- Job: the free-running end of a brush roller in a small floor robot, 100,000 a year.
- Measured from the end face of the roller's core, outward, in mm.
- Core: 22 outside, bore 16.7 at the mouth, narrowing by 0.7° a side; turns with the plug.
- Strips of bristle and rubber end flush in the core's surface, 0.2 from its end, and need holding down over the last 2.2.
- Fixed bearing cap, acetal: face at 4.3, 25 across; blind bore 6.2 at the mouth, narrowing by 0.6° a side, 9 deep.
- 1,250 rpm; about 3.5 N across the axis when the roller is close to a jam.
- Runs dry, among hair and grit; the owner pulls the cap off to clean it.

The shaft end runs dry in acetal, so I make the plug of PA6: the two plastics wear each other less than a like pair, and a separate steel pin is saved. It is injection moulded in two plates, journal and collar together.

The journal is 5.92 mm across and reaches to 12.5, which gives 8.2 mm in the bore and 0.8 left at its bottom. The pressure is 3.5 / (5.92 x 8.2) = 0.07 MPa at 0.39 m/s, mild enough for a dry pair.

A 5 mm spigot locates the plug in the core, and a lip reaches 2.2 mm back over the strips' ends. The 27 mm collar stands a little wider than the cap and only 0.3 mm from it, which leaves hair a narrow way in. A 2.8 mm hole cores the journal, so that it cools without sinking out of round.

The part in FreeCAD (millimetres):

```python
"""Idle plug."""

import math

import FreeCAD as App
import Part
from FreeCAD import Vector

DRAFT = 0.6
JOURNAL_D = 5.92
CORE_D = 22


def prism(d, z0, z1, draft=DRAFT):
    """The disc drawn out from z0 to z1; it narrows on its way by the draft."""
    h = z1 - z0
    return Part.makeCone(d / 2, d / 2 - h * math.tan(math.radians(draft)), h, Vector(0, 0, z0))


def turned(profile):
    """A solid of revolution from (radius, z) points."""
    points = [Vector(r, 0, z) for r, z in profile]
    face = Part.Face(Part.makePolygon(points + points[:1]))
    return face.revolve(Vector(0, 0, 0), Vector(0, 0, 1), 360)


COLLAR_RING_D = 27
LIP_L = 2.2
COLLAR_W = 4
CORE_BORE = 16.7


def roller_plug(rim):
    """A collar that keeps hair off the bearings, on a spigot that goes into the core; z = 0 is the core's end. Its lip lies over the ends of rows and blades."""
    r, spigot, lip = COLLAR_RING_D / 2, CORE_BORE / 2 - 0.03, CORE_D / 2 + 0.1
    return turned([(0, 0), (spigot - 1.7, 0), (spigot - 1.6, -5), (spigot - 0.07, -5), (spigot, 0), (lip, 0), (lip + 0.3, -LIP_L), (r - 0.1, -LIP_L), (r, 0), (r - 0.08, rim), (r - 1.5, rim),
                   (r - 1.6, 1.8), (4.6, 1.8), (4.5, COLLAR_W), (0, COLLAR_W)])


plug = roller_plug(COLLAR_W)
plug = plug.fuse(prism(JOURNAL_D, COLLAR_W, COLLAR_W + 8.5)).removeSplitter()
plug = plug.cut(prism(5, 0, COLLAR_W - 1.6))
plug = plug.cut(prism(2.8, 0, COLLAR_W + 7)).removeSplitter()

result = plug
Part.show(result)
```
